Background: in an air gripper, a piston drives this wedge between two rollers to close the jaws. A spring on the jaws pushes it back when the air is vented.

Sizes are in mm from the face that rests on the piston, forward positive:

1. Piston: aluminium, with a 5 H7 seat 6.5 deep in a neck 9 across.
2. Rollers: 13 across and 5 wide, with parallel axes.
3. Roller centres, open: 16.7 forward, 6.56 either side of the axis.
4. Roller centres, shut, after a 13.6 stroke: 3.5 forward, 11.57 either side.
5. Thrust is 115 N. Over the last half of the closing movement it must give about 175 N on each roller.
6. Vented and open, the spring presses each roller on the wedge with about 11 N. That must push the piston back with 9 N or more.
7. At full stroke the wedge stops on a 4 mm cross pin, whose near side is then 14.0 forward.
8. Nothing else keeps the wedge from turning.
9. It must pass through a 16.8 bore. Yearly need: 1,000.

Two demands pull the slope in opposite directions. For 175 N on each roller from 115 N of thrust, the half-angle must be 19°, since 57.3/sin 19° = 176 N. But at 19° the spring's 11 N per roller returns only 2 × 11 × sin 19° = 7 N when open. So the tracks are straight at 19° near the shoulder and curve in on R30 to 28° where the open rollers rest, which gives 10 N.

The tracks are flat across, and the rollers' line contact stops the wedge from turning. That contact reaches about 510 MPa, hence case-hardened 16MnCr5.

I turn a 12 mm cone with its spigot in one chucking, mill the tracks, harden the part, then grind tracks and spigot. An undercut beside the shoulder gives the wheel room to run out. The spigot is 5.03 mm for a press fit, and the shoulder carries the thrust. The length of 14.0 mm sets the stop.

CAD program (build123d, mm):

```python
"""Cone. Hardened cone with two flat tracks that spread the rollers. Origin: the middle of its shoulder.

Names that end in _S are stations: distances forward from the gripper's rear face.
"""

import math
from build123d import *

BREAK = 0.3  # edge breaks and small lead-ins
FLOOR_S = 11.5  # the piston's rear stop
PIVOT_X = 7.5
PIVOT_S = 74
PIVOT_PIN_D = 4
STOP_S = 69
SHUT_GAP = 0.5
JAW_BACK = 5.8
JAW_REACH = 42
TIP_T = 3.5  # over the teeth
ROLLER_ARM = 18
OPEN_ANGLE = 3  # the backs splay by this much at rest
ROLLER_D = 13
CONE_D, CONE_BAND, CONE_TIP_D = 12, 2, 6
CONE_T = 11.8  # across the tracks at the shoulder
CONE_ANGLE = 19  # half-angle of the tracks, where the rollers stand while a sprue is held
NOSE_R = 30  # the tracks curve in as the spring slackens, so that it pushes the piston home with 9 N or more all the way
NOSE_ANGLE = 28  # the slope on which the rollers rest when open
SPIGOT_D, SPIGOT_L = 5.03, 6  # press fit in the piston, 0.014 to 0.034 tight; the shoulder carries the thrust
UNDERCUT_D, UNDERCUT_W = 4.6, 1.1  # run-out for the grinding wheel


def sin(degrees):
    return math.sin(math.radians(degrees))


def cos(degrees):
    return math.cos(math.radians(degrees))


def tan(degrees):
    return math.tan(math.radians(degrees))


TIP_X = JAW_BACK - TIP_T


def roller_centre(splay):
    """Half spacing and station of the rollers when the jaws' backs splay by that angle."""
    return PIVOT_X - ROLLER_ARM * sin(splay), PIVOT_S - ROLLER_ARM * cos(splay)


SHUT_ANGLE = -math.degrees(math.atan(TIP_X / JAW_REACH) + math.asin((PIVOT_X - SHUT_GAP / 2) / math.hypot(TIP_X, JAW_REACH)))
OPEN_X, OPEN_S = roller_centre(OPEN_ANGLE)
SHUT_X, SHUT_S = roller_centre(SHUT_ANGLE)
NOSE_X = OPEN_X - (NOSE_R + ROLLER_D / 2) * cos(NOSE_ANGLE)  # the centre of the nose's arc lies beyond the axis
NOSE_TO_APEX = (NOSE_R + NOSE_X * cos(CONE_ANGLE)) / sin(CONE_ANGLE)
OPEN_APEX_S = OPEN_S - (NOSE_R + ROLLER_D / 2) * sin(NOSE_ANGLE) + NOSE_TO_APEX
SHUT_APEX_S = SHUT_S + (SHUT_X * cos(CONE_ANGLE) - ROLLER_D / 2) / sin(CONE_ANGLE)
STROKE = round(SHUT_APEX_S - OPEN_APEX_S, 2)
CONE_APEX = CONE_T / 2 / tan(CONE_ANGLE)
NOSE_Z = CONE_APEX - NOSE_TO_APEX
PISTON_L = round(OPEN_APEX_S - CONE_APEX - FLOOR_S, 2)
CONE_L = STOP_S - PIVOT_PIN_D / 2 - STROKE - PISTON_L - FLOOR_S
NOSE_END_ANGLE = math.degrees(math.asin((CONE_L - NOSE_Z) / NOSE_R))


def on_nose(slope):
    """Half thickness and height of the cone where its nose has that slope."""
    return NOSE_X + NOSE_R * cos(slope), NOSE_Z + NOSE_R * sin(slope)


with BuildPart() as cone:
    with BuildSketch(Plane.XZ):
        Polygon(
            (0, CONE_L),
            (0, -SPIGOT_L),
            (SPIGOT_D / 2 - BREAK, -SPIGOT_L),
            (SPIGOT_D / 2, BREAK - SPIGOT_L),
            (SPIGOT_D / 2, -UNDERCUT_W),
            (UNDERCUT_D / 2, -UNDERCUT_W),
            (UNDERCUT_D / 2, 0),
            (CONE_D / 2, 0),
            (CONE_D / 2, CONE_BAND),
            (CONE_TIP_D / 2, CONE_L),
            align=None,
        )
    revolve(axis=Axis.Z)
    # The tracks
    with BuildSketch(Plane.XZ):
        with BuildLine():
            Polyline(on_nose(NOSE_END_ANGLE), (CONE_D, CONE_L), (CONE_D, 0), (CONE_T / 2, 0), on_nose(CONE_ANGLE))
            CenterArc((NOSE_X, NOSE_Z), NOSE_R, CONE_ANGLE, NOSE_END_ANGLE - CONE_ANGLE)
        make_face()
        mirror(about=Plane.YZ)
    extrude(amount=CONE_D, both=True, mode=Mode.SUBTRACT)

result = cone.part
```
